- Each tailplane half of a drone plugs onto the tail cone. This part faces the joint on both sides, left and right: four places per aircraft, 4,000 a year.
- Datum: leading edge, on the chord line. Section symmetrical, 173 mm long, 19 mm thick.
- Carrying tube: 8 mm at x 39.
- Connector: 11 x 6 mm at x 55, with 0.6 mm of float each way.
- Latch: 8 mm wide at x 71; its 3.3 mm foot passes on the chord line. The button is pressed from the upper skin.
- Two 3 mm steel pins, at x 99 and 113, stop the tailplane from twisting.
- Twist: 9 N of lift up to 46 mm behind the tube gives 0.41 N m, or 7 N on a pin.
- A left tailplane must not fit on the right.
- Bonded to soft foam; used outdoors.

Four places could mean four mouldings. Because the section is symmetrical, a rib that is symmetrical about its chord can be turned over to serve them all, and one mould is enough. Bores, connector and latch therefore lie on the chord line, and the rim has a button notch on both faces.

The two pin holes do the sorting. Cone and tailplane carry one pin each, in opposite order on the other side of the aircraft. On the wrong side pin meets pin, and the joint stays open. The holes are 0.6 mm longer than high, so small spacing errors do not jam them, while they still hold against twist.

The body is a tray 9 mm deep, with a 1.4 mm rim and a 2 mm plate for the glue. Glass-filled nylon gives firm edges for latch and pins. All openings run square to the joint face, so the mould opens straight.

CAD program (CadQuery, mm):

```python
"""Tailplane rib. Symmetric about its chord, so that one piece serves all four places. Cone and tailplane each carry one pin, the other way round on the other side: on the wrong side pin meets pin.
Drawn in the aircraft's x and z: the leading edge, on the chord line, is at x = 985, z = 94. The joint face is y = 0, and the plate lies toward +y."""

import math
import cadquery as cq

EDGE = 3.4  # trailing edges, the thinnest that the foam fills
TAIL_FOIL = [(c, t, -t) for c, t in ((0, 0), (0.0125, 0.16), (0.05, 0.3), (0.1, 0.39), (0.17, 0.46), (0.3, 0.5), (0.45, 0.47), (0.6, 0.38), (0.8, 0.21), (1, 0))]
TAILPLANE_Z = 94
RIB_DEPTH = 9
TAILPLANE = (985, 1158, TAILPLANE_Z, 19)
GLUE = 0.1
PLAY = 0.3
PIN_SLOT = 0.6
TAIL_TUBE = 8
TAILPLANE_SPAR_X = 1024
TAILPLANE_PINS_X = (1084, 1098)
RIB_WALL = 1.4
RIB_PLATE = 2
RIB_LEAN = 0.12
TAIL_LATCH_X = 1056
LATCH_WIDTH = 8
LATCH_DROP = 8
LATCH_WINDOW = 3.3
TAIL_PLUG = (11, 6)
TAIL_PLUG_X = 1040
PLUG_FLOAT = 0.6
LEAD_IN = 0.5


def block(u, z, w, h, a, b):
    """A box round (u, z), from y = a to y = b."""
    return cq.Workplane("XZ", origin=(u, a, z)).rect(w, h).extrude(a - b)


def oval_prism(u, z, d, slot, a, b, draft=0):
    """A circle, or one that is drawn out along x by the slot, from y = a to y = b. It narrows toward b by the draft."""
    sketch = cq.Workplane(cq.Plane((u, a, z), (1, 0, 0), (0, b - a, 0)))
    r, s = d / 2, slot / 2
    k = r * math.sqrt(0.5)
    if slot:
        sketch = (
            sketch.moveTo(-s, -r)
            .lineTo(s, -r)
            .threePointArc((s + k, -k), (s + r, 0))
            .threePointArc((s + k, k), (s, r))
            .lineTo(-s, r)
            .threePointArc((-s - k, k), (-s - r, 0))
            .threePointArc((-s - k, -k), (-s, -r))
            .close()
        )
    else:
        sketch = sketch.circle(r)
    return sketch.extrude(abs(b - a), taper=draft)


def row_at(rows, place):
    """The row at any place, on curves that pass through the given rows and never overshoot them."""
    steps = [b[0] - a[0] for a, b in zip(rows, rows[1:])]
    rates = [[(v - u) / h for u, v in zip(a, b)] for a, b, h in zip(rows, rows[1:], steps)]
    slopes = [rates[0], *([3 * (g + h) / ((2 * h + g) / p + (h + 2 * g) / q) if p * q > 0 else 0 for p, q in zip(a, b)]
                          for a, b, g, h in zip(rates, rates[1:], steps, steps[1:])), rates[-1]]
    k = min(max(sum(r[0] <= place for r in rows) - 1, 0), len(steps) - 1)
    t, h = (place - rows[k][0]) / steps[k], steps[k]
    return [(1 + 2 * t) * (1 - t) ** 2 * a + t * (1 - t) ** 2 * h * p + t * t * (3 - 2 * t) * b + t * t * (t - 1) * h * q
            for a, b, p, q in zip(rows[k], rows[k + 1], slopes[k], slopes[k + 1])]


def foil_points(foil):
    """(x, z) round an aerofoil: forward along its underside, then aft over its back."""
    lead, trail, base, thick = TAILPLANE
    blunt = (0.5, -0.5)
    sides = [[(lead + c * (trail - lead), base + thick * z[k] + EDGE * blunt[k] * (c ** 3 + 0.6 * c * c * (1 - c))) for c, *z in foil] for k in (1, 0)]
    return sides[0][:0:-1] + sides[1]


def tailplane_rib_wire(y, inset, inner):
    """The aerofoil at y, drawn in all round, and cut off short of the trailing edge if it is the inner one."""
    table = [*TAIL_FOIL[:-1], row_at(TAIL_FOIL, 0.978 if inner else 1)]
    points = [cq.Vector(*p) for p in foil_points(table)]
    moved = []
    for i, here in enumerate(points):
        before, after = points[max(i - 1, 0)], points[min(i + 1, len(points) - 1)]
        run = sum((v.normalized() for v in (here - before, after - here) if v.Length > 1e-9), cq.Vector()).normalized()
        end = i in (0, len(points) - 1)
        moved.append((here.x + run.y * inset - (inset if end else 0), here.y - run.x * inset))
    runs = [math.sqrt(c) for c, _, _ in TAIL_FOIL]
    parameters = [1 - s for s in runs[:0:-1]] + [1 + s for s in runs]
    return cq.Workplane("XZ", origin=(0, y, 0)).spline(moved, parameters=parameters).close().val()


def afloat(size):
    """What fills a plug's window: a socket that is smaller floats in it."""
    return [v + 2 * PLUG_FLOAT - PLAY for v in size]


wire = tailplane_rib_wire
bores = [(TAILPLANE_SPAR_X, TAILPLANE_Z, TAIL_TUBE, 0), *[(x, TAILPLANE_Z, 3, PIN_SLOT) for x in TAILPLANE_PINS_X]]
windows = [(TAIL_PLUG_X, TAILPLANE_Z, *afloat(TAIL_PLUG)), (TAIL_LATCH_X, TAILPLANE_Z, LATCH_WIDTH, LATCH_WINDOW)]
# Gaps in the rim for the latches' buttons.
notches = [(TAIL_LATCH_X, TAILPLANE_Z + s * (LATCH_DROP + LATCH_WINDOW / 2), LATCH_WIDTH + 0.8, 7) for s in (-1, 1)]

floor = RIB_DEPTH - RIB_PLATE
part = cq.Workplane(obj=cq.Solid.makeLoft([wire(0, 0, False), wire(RIB_DEPTH, RIB_LEAN, False)], True))
pocket = cq.Workplane(obj=cq.Solid.makeLoft([wire(-1, RIB_WALL, True), wire(floor, RIB_WALL + RIB_LEAN, True)], True))
part = part.cut(pocket)
for u, z, d, slot in bores:
    part = part.union(oval_prism(u, z, d + 3.3, slot, floor + 0.5, 0.2, 0.8))
for u, z, d, slot in bores:
    part = part.cut(oval_prism(u, z, d + GLUE, slot, -1, RIB_DEPTH + 1))
    part = part.cut(oval_prism(u, z, d + GLUE + 2 * LEAD_IN + 0.2, slot, 0.1, LEAD_IN + 0.3, 45))
for u, z, w, h in windows:
    part = part.cut(block(u, z, w + PLAY, h + PLAY, floor - 1, RIB_DEPTH + 1))
for u, z, w, h in notches:
    part = part.cut(block(u, z, w, h, -1, 5.2))

result = part
```
